We need the rotating housing of a drone's outer-rotor motor. It carries the magnets round the stator and the propeller on top. Depths are from the face on which the propeller hub sits.

- Hub: four M3 screws on a 31 mm circle, at ±24° from one diameter.
- Shaft: 12 mm, pressed in, with a head 16 mm across and 2 mm thick that must end flush.
- Wave spring, 15.5 mm outside: bears on the bell at 11 mm.
- Fixed bearing tower: 30 mm across, its top at 11 mm.
- Windings: up to 81 mm across, their top at 10 mm.
- Magnet ring: 92 mm outside, from 11 to 33 mm, with its own steel back; bonded in.
- Fixed base: its top at 38 mm.

It turns at up to 4,400 rpm, with 140 N of lift and 6.5 N m. Cooling air enters at the base and must get out. 4,000 a year.

The magnets bring their own steel, so the bell can be light: 6061-T6, turned from a sawn slug. Magnet seat and shaft bore are cut in one chucking, because any offset between them would unbalance the rotor and make the air gap uneven.

The outside is 96 mm, which leaves 2 mm of wall round the magnets. A 1 mm ledge stops their ring at 11 mm. The rim ends at 37 mm, 1 mm above the base.

The roof is 3.5 mm thick and clears the windings by 6.5 mm. In the middle a 40 mm boss, 9 mm thick, gives length to the shaft's seat and the hub's threads. It clears the tower by 2 mm, and only a small land reaches down to the spring. At peak torque each hub screw sees 6.5 / 0.0155 / 4 = 105 N.

Twelve vents, milled through the side wall just under the roof, let the cooling air out.

The model, in FreeCAD:

```python
"""Motor bell. The propeller hub sits on its top face, at z = 81, and z points up: a depth of 11 mm is z = 70."""

import math
import FreeCAD as App
import Part
from FreeCAD import Vector

HUB_PCD = 31
TOWER_TOP = 70
SHAFT_D = 12
BELL_D, BELL_BORE, BELL_Z, BELL_TOP, BELL_ROOF = 96, 92, 44, 81, 77.5
BELL_BOSS = 40
BELL_LAND = 15.5
BELL_RELIEF = 2
SHAFT_HEAD = 16
HEAD_T = 2
VENTS, VENT_Z, VENT_H, VENT_D, VENT_R = 12, 73.5, 3, 12, 49.5


def polar(r, degrees):
    return r * math.cos(math.radians(degrees)), r * math.sin(math.radians(degrees))


def turned(profile):
    """Feature: a profile of (radius, height) revolved about the z axis."""
    points = [Vector(r, 0, z) for r, z in profile]
    face = Part.Face(Part.makePolygon(points + points[:1]))
    return face.revolve(Vector(0, 0, 0), Vector(0, 0, 1), 360)


def boss(d, start, end, x=0, y=0):
    """Feature: a round boss, d across."""
    return Part.makeCylinder(d / 2, end - start, Vector(x, y, start))


BELL_OUTSIDE = [(BELL_D / 2 - 6, BELL_TOP), (BELL_D / 2, BELL_TOP - 2), (BELL_D / 2, BELL_Z)]
BELL_INSIDE = [(BELL_BORE / 2 + 0.5, BELL_Z), (BELL_BORE / 2, BELL_Z + 0.5), (BELL_BORE / 2, TOWER_TOP), (SHAFT_D / 2, TOWER_TOP)]
BELL_SEAT = [(SHAFT_HEAD / 2 + 0.1, BELL_TOP), (SHAFT_HEAD / 2 + 0.1, BELL_TOP - HEAD_T), (SHAFT_D / 2 + 0.5, BELL_TOP - HEAD_T),
             (SHAFT_D / 2, BELL_TOP - HEAD_T - 0.5)]
HUB_SCREWS = [polar(HUB_PCD / 2, a) for a in (66, 114, 246, 294)]

bell = turned(BELL_OUTSIDE + BELL_INSIDE + BELL_SEAT[::-1])
bell = bell.cut(turned([(BELL_LAND / 2, TOWER_TOP), (BELL_BORE / 2 - 1, TOWER_TOP), (BELL_BORE / 2 - 1, BELL_ROOF), (BELL_BOSS / 2, BELL_ROOF),
                        (BELL_BOSS / 2, TOWER_TOP + BELL_RELIEF), (BELL_LAND / 2, TOWER_TOP + BELL_RELIEF)]))
vent = boss(VENT_D, VENT_Z, VENT_Z + VENT_H, VENT_R)
for k in range(VENTS):
    bell = bell.cut(vent.rotated(Vector(0, 0, 0), Vector(0, 0, 1), 360 * k / VENTS))
for x, y in HUB_SCREWS:
    bell = bell.cut(boss(3, TOWER_TOP, BELL_TOP, x, y))

result = bell.removeSplitter()
Part.show(result)
```
